- A lever on the left end of a robot's front shaft. It lifts the robot onto ledges and rights it, and turns endlessly beside the track.
- Datum: the shaft's axis, and the end face of a 15.5 mm sleeve that the lever seats on. Distances run outboard.
- Shaft: 12 mm, with two flats 9 mm apart at the seat, then an M6 thread for a nut 20 mm across.
- Reach: at least 150 mm from the axis.
- Track: its outer edge runs 1 mm inboard of the seat, from 56.5 mm off the axis outward. Stones must not jam between track and lever.
- Room: no further outboard than the shaft's end, at 16 mm.
- Load: up to 8 N m on this lever alone, plus blows when the robot is thrown.
- Outdoors, wet. Mass counts.
- 100 a year.

A flat blade would run 1 mm from the track. I joggle it 9 mm outward with two 20 degree bends, which leaves 10 mm beside the track and stays 12 mm outboard at most.

Blows in landing ask for a strong sheet: 3 mm 7075-T6, with nearly twice the yield of 6061. It cracks on tight bends, so the inside radius is 22 mm and the outer fibre stretches 3 / 47 = 6.4%. The bends run across the grain. The first starts 12.4 mm from the axis, clear of the nut's 10 mm radius.

The blade reaches 171 mm and tapers from 28 to 18.5 mm. Triangular windows lighten it, leaving edges of 2.8 mm and ribs of 2 mm. Beyond the shaft hole, the joggle is stressed most: 8 N m gives 8,000 / 392 = 20 MPa of bending and, because it leans, 8,000 x sin 20° / 84 = 33 MPa of torsion, against a yield of 500.

Those sums leave out the blows. From the side, the blade bends across its 3 mm. Beside the first windows only 8.7 mm of its width is metal, which yields at 500 x 8.7 x 3² / 6 = 6,500 N mm, or 57 N at the tip, 115 mm further out. A thrown robot can land harder than that, so one must be thrown onto its side before the batch is cut. If the blade stays bent, the windows must go, and the solid blade must be thrown too: it yields first beside the shaft hole, where 28 - 9 = 19 mm is metal, at 500 x 19 x 3² / 6 / 171 = 83 N if the nut and the sleeve lend it nothing.

It is cut by laser and bent on the brake. The hole's flats are broached, with 0.05 mm of play on the shaft.

Bare 7075 pits in the wet, most of all against the stainless shaft, so the blade is anodised 10 µm thick and sealed. This comes after bending and broaching, which would crack the film or cut it away. Half of the film grows outward on either flat, which takes 0.01 mm of the play and leaves 0.04. Blows wear the film where the flats bear on the shaft, so they are greased in assembly. The model below still has the windows.

CAD program (build123d, mm):

```python
"""Left flipper."""

import math
from build123d import *

SIDES = ENDS = (1, -1)  # left and right; front and rear
SHAFT_D = 12
FLIPPER_T = 3
FLIPPER_HEEL, FLIPPER_REACH, ROOT_W, TIP_W, HEEL_R, TIP_R = 13, 171, 28, 18.5, 10, 8
JOGGLE_AT, JOGGLE, JOGGLE_ANGLE, BEND_R = 16.5, 9, 20, 22  # 7075-T6 is bent cold, on a wide radius and across the grain
TRUSS_START, TRUSS_POST, TRUSS_BAY, TRUSS_END, RIB, CHORD, TRUSS_R = 51, 69, 18.5, 147, 2, 2.8, 0.7
FLIPPER_AF = 9
FLIPPER_PLAY = 0.05  # as broached; anodising 10 µm thick then takes 0.01
JOGGLE_RUN = JOGGLE / math.tan(math.radians(JOGGLE_ANGLE))


def two_flats(d, across):
    with BuildSketch() as sketch:
        Circle(d / 2)
        Rectangle(d, across, mode=Mode.INTERSECT)
    return sketch.sketch


def flipper_outline(stretch=0):
    """Seen along the shaft, x toward the tip. In the flat blank, the blade lies further out by stretch."""
    width = lambda x: ROOT_W + (TIP_W - ROOT_W) * (x - JOGGLE_AT) / (FLIPPER_REACH - JOGGLE_AT)
    node = lambda x, edge: (x + stretch, edge * (width(x) / 2 - CHORD + RIB / 2))
    posts = [TRUSS_POST + k * TRUSS_BAY for k in range(4)]
    middle = (TRUSS_START + TRUSS_POST) / 2
    windows = [[(TRUSS_START, 1), (TRUSS_START, -1), (TRUSS_POST, 1)], [(TRUSS_POST, 1), (middle, 0), (TRUSS_POST, -1)], [(middle, 0), (TRUSS_START, -1), (TRUSS_POST, -1)]]
    for near, far, up in zip(posts, posts[1:], (1, -1, 1)):
        windows += [[(near, up), (near, -up), (far, -up)], [(near, up), (far, -up), (far, up)]]
    for up in SIDES:
        windows += [[(posts[-1], up), (posts[-1], 0), (TRUSS_END + 2, 0)], [(posts[-1] + 3, up), (TRUSS_END, 0.2 * up), (TRUSS_END, up)]]
    half = [(-FLIPPER_HEEL, ROOT_W / 2), (JOGGLE_AT, ROOT_W / 2), (FLIPPER_REACH + stretch, TIP_W / 2)]
    with BuildSketch() as sketch:
        Polygon(*[(x, -y) for x, y in half], *half[::-1], align=None)
        fillet(sketch.vertices().group_by(Axis.X)[0], HEEL_R)
        fillet(sketch.vertices().group_by(Axis.X)[-1], TIP_R)
        add(two_flats(SHAFT_D + 0.2, FLIPPER_AF + FLIPPER_PLAY), mode=Mode.SUBTRACT)  # its flats are broached
        for window in windows:
            with BuildSketch(mode=Mode.SUBTRACT) as opening:
                Polygon(*[node(*corner) for corner in window], align=None)
                offset(amount=-RIB / 2, kind=Kind.INTERSECTION)
                fillet(opening.vertices(), TRUSS_R)
    return sketch.sketch


side = 1

lap = FLIPPER_T * math.tan(math.radians(JOGGLE_ANGLE / 2))
inner = [(-FLIPPER_HEEL, 0), (JOGGLE_AT + lap / 2, 0), (JOGGLE_AT + JOGGLE_RUN + lap / 2, JOGGLE), (FLIPPER_REACH, JOGGLE)]
outer = [(x - lap * (0 < k < 3), z + FLIPPER_T) for k, (x, z) in enumerate(inner)]
with BuildPart() as blade:
    with BuildSketch(Plane.XZ) as edge:
        Polygon(*inner, *outer[::-1], align=None)
        for corner, radius in ((inner[1], BEND_R + FLIPPER_T), (inner[2], BEND_R), (outer[1], BEND_R), (outer[2], BEND_R + FLIPPER_T)):
            fillet(edge.vertices().sort_by_distance((*corner, 0))[0], radius)
    extrude(amount=ROOT_W, both=True)
    extrude(flipper_outline(), JOGGLE + FLIPPER_T, dir=(0, 0, 1), mode=Mode.INTERSECT)
    if side < 0:
        mirror(about=Plane.XZ, mode=Mode.REPLACE)

result = blade.part
```
